Behind the downward-looking camera of a robot's screen mast is a service opening, 96 mm wide and 76 mm high with M3 threads at ±55 and ±36 mm from its centre. The part wanted covers that opening from outside and also carries the camera's housing, so that both come out together. The housing is held by two M3 screws at ±38 mm, 18 mm below the centre, on a plane 28 mm inside the mast's outer face. Camera and housing are light. The mast is about 130 mm wide at the cover's lower edge; 200 covers a year, for indoor use.

A flat plate does both jobs. I cut it by laser from 2 mm 5052-H32, 124 × 92 mm with 6 mm corners. It laps the opening by 14 mm at the sides, where the screws are, and by 8 mm above and below, and it stays within the mast's width.

Four 3.4 mm holes match the M3 threads. Two 4.2 mm holes take press-in standoffs for the camera's housing. A 30 mm standoff, set through the 2 mm plate, ends exactly on the plane 28 mm inside. The camera therefore needs no bracket of its own and can be fitted to the cover on the bench.

Such a light load needs no ribs or folded edges. The piece stays flat and small enough to tumble, which breaks the edges a hand meets, and it is then powder-coated.

CAD program (CadQuery, mm):

```python
"""Neck hatch. Carries the camera's housing on two standoffs.

The origin is the opening's centre on the mast's outer face; y runs up the mast and z outward.
"""

import cadquery as cq

SIDES = (1, -1)  # right, left, seen from outside
ENDS = (-1, 1)  # bottom, top
SKIN = 2
CLEAR = {3: 3.4, 4: 4.5, 5: 5.5, 6: 6.6, 8: 9}  # ISO 273 medium
STANDOFF_D = {3: 4.2, 4: 7.1}
NECK_HATCH = (124, 92)
NECK_HATCH_SCREW = (55, 36)
NECK_EYE_SCREW = (38, -18)


def corners(x, y):
    return [(i * x, j * y) for j in ENDS for i in SIDES]


hatch = (
    cq.Workplane("XY")
    .rect(*NECK_HATCH)
    .extrude(SKIN)
    .edges("|Z")
    .fillet(6)
)
hatch = (
    hatch.workplane(origin=(0, 0, 0))
    .add(hatch)
    if False
    else hatch
)
screws = (
    cq.Workplane("XY")
    .pushPoints(corners(*NECK_HATCH_SCREW))
    .circle(CLEAR[3] / 2)
    .extrude(SKIN)
)
standoffs = (
    cq.Workplane("XY")
    .pushPoints([(s * NECK_EYE_SCREW[0], NECK_EYE_SCREW[1]) for s in SIDES])
    .circle(STANDOFF_D[3] / 2)
    .extrude(SKIN)
)

result = hatch.cut(screws).cut(standoffs)
```
